A sprung roller presses plastic film against a driven roller. Design the lever that carries it. Datum: the sprung roller's axis, y up, mm.

The roller turns on an 8 mm shoulder screw with an M6 thread, which the lever must hold. The lever swings up to 8 degrees on another 8 mm shoulder screw at y -32. An extension spring pulls it toward the driven roller with about 25 N; the spring's fixed end is 45 to the left, at y 45, and the moving end needs a pressed-in 5 mm post level with it.

Between the roller's end face and the bracket behind there are 8 mm. The bracket has a 13 mm hole, centred 1 mm to the right of the datum, for the tip of the roller's screw, whose thread is 11 mm long. The driven roller's hub comes to within 18 mm of the datum on the left, and below y -20 the film chute comes to within 10.25 mm.

It moves only when film is threaded or varies in thickness. 60 a year.

The 8 mm slot between roller and bracket decides the section. I make the lever 7.8 mm thick, which leaves 0.1 mm a side, so it can't tip and run the film off line. The roller's screw stands 3.2 mm out of its back, into the bracket's 13 mm hole.

All three holes lie on one line: pivot at y -32, axle at 0, spring post at y 45. The spring then acts 77 mm from the pivot and the roller 32 mm, so 25 N becomes 25 x 77 / 32 = 60 N on the film.

The width is 14.5 mm. That leaves 3.25 mm beside the 8 mm pivot hole, 11 mm to the driven roller's hub and 3 mm to the film chute. Bending at the axle is about 4 MPa, so S235 will do.

It is milled from flat bar, 93 mm long with 4 mm corners. Pivot and post holes are reamed, the axle's hole is tapped M6, and the lever is blackened.

The model, in FreeCAD:

```python
"""Pinch lever."""

import FreeCAD as App
import Part
from FreeCAD import Vector

FEED_WEB = 16
PINCH_PIVOT_Y = -32
PINCH_POST = (-15, 45)  # the spring's fixed end; its x, not used here, is from the driven roller's axis


def block(xs, ys, zs, r):
    """A box between the given limits, with its upright edges rounded."""
    box = Part.makeBox(xs[1] - xs[0], ys[1] - ys[0], zs[1] - zs[0],
                       Vector(xs[0], ys[0], zs[0]))
    upright = [e for e in box.Edges if abs(e.Curve.Direction.z) > 0.5]
    return box.makeFillet(r, upright)


def rod(d, start, end, at=(0, 0)):
    return Part.makeCylinder(d / 2, end - start, Vector(at[0], at[1], start))


lever = block((-7.25, 7.25), (PINCH_PIVOT_Y - 9, PINCH_POST[1] + 7), (8.1, FEED_WEB - 0.1), r=4)
lever = lever.cut(rod(8, 8, FEED_WEB, (0, PINCH_PIVOT_Y)))
lever = lever.cut(rod(6, 8, FEED_WEB))
lever = lever.cut(rod(5, 8, FEED_WEB, (0, PINCH_POST[1])))

result = lever
Part.show(result)
```
